Behind an oven chamber at up to 160 °C, this part fills the opening between the roof, floor and side insulation, 243 mm wide and 219 high. Positions are from the chamber's centre, seen from the front. Two 14 mm gas stubs pass through at 70 right, 79 down and at 20 right, 49 down, and stand 38 mm off the rear wall. Two standoffs, 7 mm across flats, rise 25 mm from the wall at 65 either side and 30 up, and take screws with 20 mm washers. On each side a heater's flat tail, 40 mm high, passes rearward at mid-height, between 109.5 and 113.5 from the centre. It must come off rearward past all of these; 500 a year.

Everything that crosses this slab runs straight back, so plain through-holes and open notches let it slide on and off. It is sawn from ceramic fibre board to 243 x 219 mm and fills the opening. The thickness is 25 mm, level with the standoffs, so the washers hold the board without crushing it.

The holes are 25 mm round the gas stubs and 12 mm round the standoffs. The 12 mm holes stay well covered by the 20 mm washers.

The heater tails lie close to the slab's edges, where a closed slot would leave a weak strip outside it. Each gets an open notch instead, 13 mm deep and 52 mm high. That clears the tail by 1 mm on its inner face and 6 mm above and below. The inner corners have a 6 mm radius, which a 12 mm router cutter leaves.

The model, in FreeCAD:

```python
"""Back insulation."""

import FreeCAD as App
import Part
from FreeCAD import Vector

ROOM = 203
WALL = 5
SHELL = ROOM + 2 * WALL
STUBS = [(70, -79), (20, -49)]  # vacuum and release, from the chamber's middle
SPREADER_T = 3
TAIL_W = 40
CUTOUT_HOLE = 25
SLAB = 25
AIR = 15
SLAB_W = SHELL + 2 * AIR
SLAB_H = SHELL + 2 * SPREADER_T
SLOT_W = 12
BACK_PINS, TAIL_NOTCH = [(s * 65, 30) for s in (1, -1)], AIR - SPREADER_T + 1
BACK_HOLES = {CUTOUT_HOLE: STUBS, SLOT_W: BACK_PINS}

slab = Part.makeBox(SLAB_W, SLAB_H, SLAB, Vector(-SLAB_W / 2, -SLAB_H / 2, 0))

cuts = []
for d, places in BACK_HOLES.items():
    for x, y in places:
        cuts.append(Part.makeCylinder(d / 2, SLAB, Vector(x, y, 0)))

# notches for the heaters' tails, open at the sides so that a heater lifts off sideways with its tail
notch_w = 2 * TAIL_NOTCH + SLOT_W
notch_h = TAIL_W + SLOT_W
for s in (1, -1):
    x = s * (SLAB_W + SLOT_W) / 2
    notch = Part.makeBox(notch_w, notch_h, SLAB, Vector(x - notch_w / 2, -notch_h / 2, 0))
    upright = [e for e in notch.Edges if e.BoundBox.ZLength > SLAB / 2]
    cuts.append(notch.makeFillet(SLOT_W / 2, upright))

result = slab.cut(cuts).removeSplitter()
Part.show(result)
```
